The rod of a hydraulic balancing cylinder on a robot arm works in tension only, up to 78 kN, and moves through 361 mm many times an hour. It joins a bronze piston to a steel eye; their facing ends must stand 514 mm apart. The piston has a blind M27 × 2 thread 30 mm deep, the eye one 31 mm deep. Between them the rod slides through a bronze guide of 36.08 mm and a polyurethane lip seal for 36 mm, whose free lip measures 34.6 mm. Guide and seal are slid on from the eye's end before the eye is fitted. Oil at up to 400 bar lies on one side of the seal, and a rubber boot covers the other. One rod per arm makes 1,000 a year.

The seal needs a hard, smooth surface and the threads need fatigue strength. Hardened, ground and hard-chromed shaft steel, 36 mm over the chrome, gives both. The ends are turned and threaded after chroming, so threads and reliefs stay bare: chrome there would jam the threads and lower their fatigue strength. Overall it is 569 mm long.

Each M27 × 2 end stops against a shoulder, 36 mm across at the piston and 33.5 mm at the eye, so the 514 mm between piston and eye is set by turning and not by how far the threads run in. The ends are 27 and 28 mm long and don't reach the bottom of their holes.

The thread reliefs are the weakest sections. At 23.8 mm diameter they carry 78,000 / 445 = 175 MPa. This load cycles, so their corners are rounded to 1.5 mm.

At the eye's end a 5 mm taper runs down to 33.5 mm. That is smaller than the free seal lip, so the seal slides on without being cut by the shoulder.

The part in CadQuery (millimetres):

```python
"""Piston rod."""

import cadquery as cq

ROD_D = 36
PISTON_X, PISTON_LONG, ROD_THREAD, ROD_SHOULDER = -648, 46, (27, 2), -88  # PISTON_X (the piston's far end) and ROD_SHOULDER are heights from the middle of the eye's bore
ROD_IN_PISTON = 27
ROD_RELIEF, ROD_FOOT = (23.8, 5, 1.5), PISTON_X + PISTON_LONG
ROD_ENDS = [(ROD_FOOT - ROD_RELIEF[1], ROD_FOOT - ROD_IN_PISTON), (ROD_SHOULDER + ROD_RELIEF[1], ROD_SHOULDER + 28)]
EDGE = 1.2

thread_r, relief_r = ROD_THREAD[0] / 2, ROD_RELIEF[0] / 2

# half section of (radius, height) points
ROD_SECTION = [
    (0, ROD_ENDS[0][1]),
    (thread_r - EDGE, ROD_ENDS[0][1]),
    (thread_r, ROD_ENDS[0][1] + EDGE),
    (thread_r, ROD_ENDS[0][0]),
    (relief_r, ROD_ENDS[0][0]),
    (relief_r, ROD_FOOT),
    (ROD_D / 2, ROD_FOOT),
    (ROD_D / 2, ROD_SHOULDER - 5),
    ((ROD_D - 2.5) / 2, ROD_SHOULDER),
    (relief_r, ROD_SHOULDER),
    (relief_r, ROD_ENDS[1][0]),
    (thread_r, ROD_ENDS[1][0]),
    (thread_r, ROD_ENDS[1][1] - EDGE),
    (thread_r - EDGE, ROD_ENDS[1][1]),
    (0, ROD_ENDS[1][1]),
]

rod = (
    cq.Workplane("XZ")
    .polyline(ROD_SECTION)
    .close()
    .revolve(360, (0, 0, 0), (0, 1, 0))
    # the corners at the bottom of both reliefs
    .edges("%CIRCLE")
    .edges(cq.selectors.RadiusNthSelector(0))
    .fillet(ROD_RELIEF[2])
)

result = rod
```
